This wheel drives one of the robot's main tracks. The track is built on ISO 606 10B-1 roller chain: 15.875 mm pitch, 10.16 mm rollers, 9.65 mm between the inner plates.

It bolts to a hub on the gearmotor's shaft. The hub has a flange 84 mm across, a spigot 54.95 mm across and 18 mm long, and six M6 threads on a 68 mm circle, the first at 45° from the keyway.

The shaft turns at 67 rpm and gives 51 N·m continuously, 150 N·m at the peak, both ways. From that the track must reach at least 0.5 m/s and pull at least 600 N continuously. Grit and water come in with the chain. We are short of mass everywhere, so take out what you can. We need 16 a year.

Speed and pull bracket the number of teeth. At 67 rpm, 0.5 m/s needs at least 29. A pull of 600 N from 51 N·m allows a radius of 85 mm, which means 33 teeth at most. I choose 32: the pitch radius is 81 mm, the speed 0.56 m/s and the pull 630 N.

The material is C45 plate, 9 mm thick, so that it runs between the chain's plates. The teeth are milled, since 16 pieces don't pay for a special cutter. If they were square-sided up to their tips, a chain that comes in more than 0.3 mm to one side would set its plates down on them and could climb off. So both sides of the teeth are relieved by 2 mm at the tips, on a 16 mm radius, which is turned on the blank before milling. They then take in a chain that is up to 2.3 mm to one side. A 55 mm bore centres the wheel on the spigot and six 6.6 mm holes take the screws.

Twelve 24 mm windows on a 114 mm circle save about 0.4 kg. They start just outside the hub's flange and leave nearly 7 mm below the tooth roots. The bridges between them are 5.5 mm wide. At 150 N·m each carries about 220 N, or 4 MPa in shear.

The model, in FreeCAD:

```python
"""Drive sprocket."""

import math
import FreeCAD as App
import Part
from FreeCAD import Vector


def polar(radius, angle):
    return radius * math.cos(math.radians(angle)), radius * math.sin(math.radians(angle))


def circle_of(count, diameter, z, start=0):
    """Points of a bolt circle about z."""
    return [Vector(*polar(diameter / 2, start + k * 360 / count), z) for k in range(count)]


def pitch_radius(teeth):
    return PITCH / 2 / math.sin(math.pi / teeth)


LEAD_IN = 0.5
CLEAR = {3: 3.4, 4: 4.5, 5: 5.5, 6: 6.6, 8: 9, 10: 11}
PITCH = 15.875
ROLLER = 10.16
TOOTH_WIDTH = 9
RELIEF_R, RELIEF_IN = 16, 3.3  # the radius on the teeth's sides, and how far inside the pitch circle it starts: takes 2 off each side at the tips
DRIVE_TEETH = 32
SPIGOT_D = 55
WHEEL_PCD = 68


def drill(points, d):
    """Cutters for through holes, with 1 mm to spare at each end."""
    return [Part.makeCylinder(d / 2, TOOTH_WIDTH + 2, p) for p in points]


def sprocket_outline(teeth):
    """ISO 606 teeth, with a roller's seat on +x."""
    radius, seat_r, edges = pitch_radius(teeth), ROLLER / 2 + 0.15, []
    foot = Vector(radius, 0, 0) + Vector(*polar(seat_r, 115), 0)
    tip = foot + Vector(*polar(7, 25), 0)

    def at(p, k, sign=1):
        return App.Rotation(Vector(0, 0, 1), k * 360 / teeth).multVec(Vector(p.x, sign * p.y, 0))

    for k in range(teeth):
        edges += [
            Part.LineSegment(at(tip, k, -1), at(foot, k, -1)).toShape(),
            Part.Arc(at(foot, k, -1), at(Vector(radius - seat_r, 0, 0), k), at(foot, k)).toShape(),
            Part.LineSegment(at(foot, k), at(tip, k)).toShape(),
            Part.LineSegment(at(tip, k), at(tip, k + 1, -1)).toShape(),
        ]
    return Part.Face(Part.Wire(edges))


def relieved_blank(teeth):
    """The half section of the turned blank, whose sides fall back toward the teeth's tips.

    The spigot's bore has a lead-in at the top.
    """
    start = pitch_radius(teeth) - RELIEF_IN
    high = [Vector(start + u, 0, TOOTH_WIDTH - RELIEF_R + v) for u, v in (polar(RELIEF_R, a) for a in (90, 73, 56))]
    low = [Vector(p.x, 0, TOOTH_WIDTH - p.z) for p in high]
    bore = [
        Vector(SPIGOT_D / 2 + LEAD_IN, 0, TOOTH_WIDTH),
        Vector(SPIGOT_D / 2, 0, TOOTH_WIDTH - LEAD_IN),
        Vector(SPIGOT_D / 2, 0, 0),
    ]
    return Part.Face(Part.Wire([
        Part.LineSegment(bore[2], low[0]).toShape(),
        Part.Arc(*low).toShape(),
        Part.LineSegment(low[2], high[2]).toShape(),
        Part.Arc(*high[::-1]).toShape(),
        Part.LineSegment(high[0], bore[0]).toShape(),
        Part.LineSegment(bore[0], bore[1]).toShape(),
        Part.LineSegment(bore[1], bore[2]).toShape(),
    ]))


def plate_sprocket(teeth, screws, *windows):
    # the blank is turned first, then the teeth are milled
    blank = relieved_blank(teeth).revolve(Vector(0, 0, 0), Vector(0, 0, 1), 360)
    outline = sprocket_outline(teeth).translated(Vector(0, 0, -1))
    sprocket = blank.common(outline.extrude(Vector(0, 0, TOOTH_WIDTH + 2)))
    tools = drill(circle_of(screws, WHEEL_PCD, -1, 45), CLEAR[6])
    for count, circle, d in windows:
        tools += drill(circle_of(count, circle, -1), d)
    return sprocket.cut(tools)


result = plate_sprocket(DRIVE_TEETH, 6, (12, 114, 24))
Part.show(result)
```
